- Top, slope and nose of a syringe pump's case; 1,500 a year.
- Datum: mid-width on the ridge between level deck and slope; x right, y rearward. The slope falls 30° to the case's underside, 83 mm lower.
- Base walls: inner faces at x ±111 and y 62, nose radius 15 mm; floor starts at y −80. Side walls take M2.5 screws 12 mm under the deck at y 16 and 55, and 10 and 17 mm under the slope, 13 and 99 mm down it.
- Deck: M4 screws at x −96.5 and 86.5, y 10.5 and 56; belt within x −99 to −93, y 24 to 44; hex key at x −103.5. A 0.8 mm stainless spill dam with the same holes covers the deck, bedded in sealant round them.
- Slope: flush display, 121 x 76 mm, centred at x −3, 55.5 mm down, M3 holes at ±67, ±32, under a 143 x 88 mm bezel. Lamp, 4.4 mm, at x 97, 12 mm down.
- Spills and 70% ethanol land here.

Liquid and ethanol land on this part, so it is 304 stainless. One 1.5 mm sheet, laser cut and bent, forms deck, slope and nose, with no seam across the front.

Flanges 23 mm deep fold down inside the side walls with 0.35 mm of play each side. The sheet would give an M2.5 screw only about three turns of thread, so 4.2 mm holes take clinched nuts. These and the display's standoffs must be of the hardened kind made for stainless sheet, as ordinary ones are too soft to clinch into 304. The flanges are cut back at the ridge, where the 30° bend would otherwise make them overlap. A notch ends each slope flange's bend, and beyond it the nose is rolled at full width. Its lip stops 2 mm short of the floor.

The display's opening is 122 x 77 mm, 0.5 mm clear all round. The bezel hides that gap and the four clinched standoffs.

The belt's slot is 14.2 x 28 mm. It leaves 4 mm at each edge of the loop, and runs on to the left for the key.

The model, in build123d:

```python
"""Cover. z = 0 lies 87 mm under the ridge; x and y are measured as in the brief."""

from math import cos, radians, sin
from build123d import *

WIDTH = 226
DECK = 87
FLOOR = 4
SLOPE, NOSE_R = 30, 15
COVER_T, BASE_T = 1.5, 2  # each is bent at a radius of its thickness
INSIDE = WIDTH / 2 - BASE_T  # the side walls' inner faces
COVER_HALF = INSIDE - 0.35
DECK_END = 61.5
TAIL = -82
SLOPE_RUN = (DECK - FLOOR) / sin(radians(SLOPE))
FLANGE_H, FLANGE_START, FLANGE_END, MITRE = 23, 1, 105, 6.5
RELIEF = 1.5  # a notch in the slope where each flange ends
DECK_SCREWS = [(16, 12), (55, 12)]  # y, depth
SLOPE_SCREWS = [(13, 10), (99, 17)]  # down, depth
CLINCH_D = 4.2
SCREEN = (-3, 55.5)  # x, down
CUTOUT = (122, 77)
SCREEN_POSTS = [(x, y) for x in (-67, 67) for y in (-32, 32)]
LAMP, LAMP_D = (97, 12), 4.5
LEFT = -81
RIGHT = 76
LEFT_BOLT = -15.5
RIGHT_BOLT = 10.5
BOLTS = (10.5, 56)
BOLT_HOLE = 4.5
BOLT_PLACES = [(x, y) for x in (LEFT + LEFT_BOLT, RIGHT + RIGHT_BOLT) for y in BOLTS]
SCREW_Y = 34
BELT_SLOT = (-105.2, -91, 28)
MIN = Align.MIN
deck = Plane((0, 0, DECK))
slope = Plane(deck.origin, x_dir=(1, 0, 0), z_dir=(0, -sin(radians(SLOPE)), cos(radians(SLOPE))))


def on_slope(down, depth=0):
    """y and z of a point on, or under, the slope."""
    return tuple(slope.from_local_coords((0, -down, -depth)))[1:]


def span(x0, x1, y0, y1, radius=0, mode=Mode.ADD):
    """A rectangle between two corners, in the open sketch."""
    with Locations(((x0 + x1) / 2, (y0 + y1) / 2)):
        size = abs(x1 - x0), abs(y1 - y0)
        RectangleRounded(*size, radius, mode=mode) if radius else Rectangle(*size, mode=mode)


def strip(points, radius, t):
    """The section of bent sheet: its outer face runs through the points, and it turns left."""
    with BuildSketch() as section:
        with BuildLine():
            FilletPolyline(*points, radius=radius)
            offset(amount=t, side=Side.LEFT)
        make_face()
    return section.sketch


def rounded(corners):
    """A polygon of (u, v, radius)."""
    with BuildSketch() as shape:
        Polygon(*[c[:2] for c in corners], align=None)
        for u, v, radius in corners:
            if radius:
                fillet(shape.vertices().sort_by_distance((u, v, 0))[0], radius)
    return shape.sketch


def flange(end, screws):
    """A side flange of the cover: along its face from the ridge, and in from that face."""
    top = 2 * COVER_T
    with BuildSketch() as outline:
        add(rounded([(FLANGE_START, top, 0), (end, top, 0), (end, FLANGE_H, 4), (FLANGE_START + MITRE, FLANGE_H, 4)]))
        with Locations(*screws):
            Circle(CLINCH_D / 2, mode=Mode.SUBTRACT)
    return outline.sketch


def deck_holes():
    """The belt and the blocks' screws pass through deck and dam."""
    with BuildSketch() as holes:
        with Locations(*BOLT_PLACES):
            Circle(BOLT_HOLE / 2)
        span(*BELT_SLOT[:2], SCREW_Y - BELT_SLOT[2] / 2, SCREW_Y + BELT_SLOT[2] / 2, 3)
    return holes.sketch


def slope_holes():
    """Screen, standoffs, lamp, and a relief where each flange ends."""
    with BuildSketch() as holes:
        with Locations((SCREEN[0], -SCREEN[1])):
            RectangleRounded(*CUTOUT, 1)
            with Locations(*SCREEN_POSTS):
                Circle(CLINCH_D / 2)
        with Locations((LAMP[0], -LAMP[1])):
            Circle(LAMP_D / 2)
        with Locations(*[(s * (COVER_HALF - 2 * COVER_T), -FLANGE_END - RELIEF / 2) for s in (-1, 1)]):
            Rectangle(RELIEF, RELIEF)
    return holes.sketch


def cover_flanges(end, screws, way):
    """A flange and its bend at each side of one face of the cover."""
    t = COVER_T
    with BuildPart() as flanges:
        with BuildSketch(Plane.XZ.offset(-way * FLANGE_START)):
            add(elbow(COVER_HALF - 2 * t, -2 * t, 0, t))
        extrude(amount=-way * (end - FLANGE_START))
        with BuildSketch(Plane((COVER_HALF - t / 2, 0, 0), x_dir=(0, way, 0), z_dir=(-way, 0, 0))):
            add(flange(end, screws))
        extrude(amount=t / 2, both=True)
        mirror(about=Plane.YZ)
    return flanges.part


def elbow(u, v, quarter, t):
    """The section of a square bend about (u, v), in that quarter of the circle."""
    with BuildSketch() as bend:
        Circle(2 * t)
        Circle(t, mode=Mode.SUBTRACT)
        Rectangle(2 * t, 2 * t, rotation=90 * quarter, align=MIN, mode=Mode.INTERSECT)
    return Pos(u, v) * bend.sketch


t, flat = COVER_T, COVER_HALF - 2 * COVER_T
with BuildPart() as cover:
    with BuildSketch(Plane.YZ):
        add(strip([(DECK_END, DECK), (0, DECK), on_slope(FLANGE_END + RELIEF)], 2 * t, t))
    extrude(amount=flat, both=True)
    with BuildSketch(Plane.YZ):
        add(strip([on_slope(FLANGE_END + RELIEF), on_slope(SLOPE_RUN), (TAIL, FLOOR)], NOSE_R, t))
    extrude(amount=COVER_HALF, both=True)
    add(deck * cover_flanges(DECK_END, DECK_SCREWS, 1))
    add(slope * cover_flanges(FLANGE_END, SLOPE_SCREWS, -1))
    with BuildSketch(slope):
        add(slope_holes())
    with BuildSketch(deck):
        add(deck_holes())
    extrude(amount=-t, mode=Mode.SUBTRACT)

result = cover.part
```
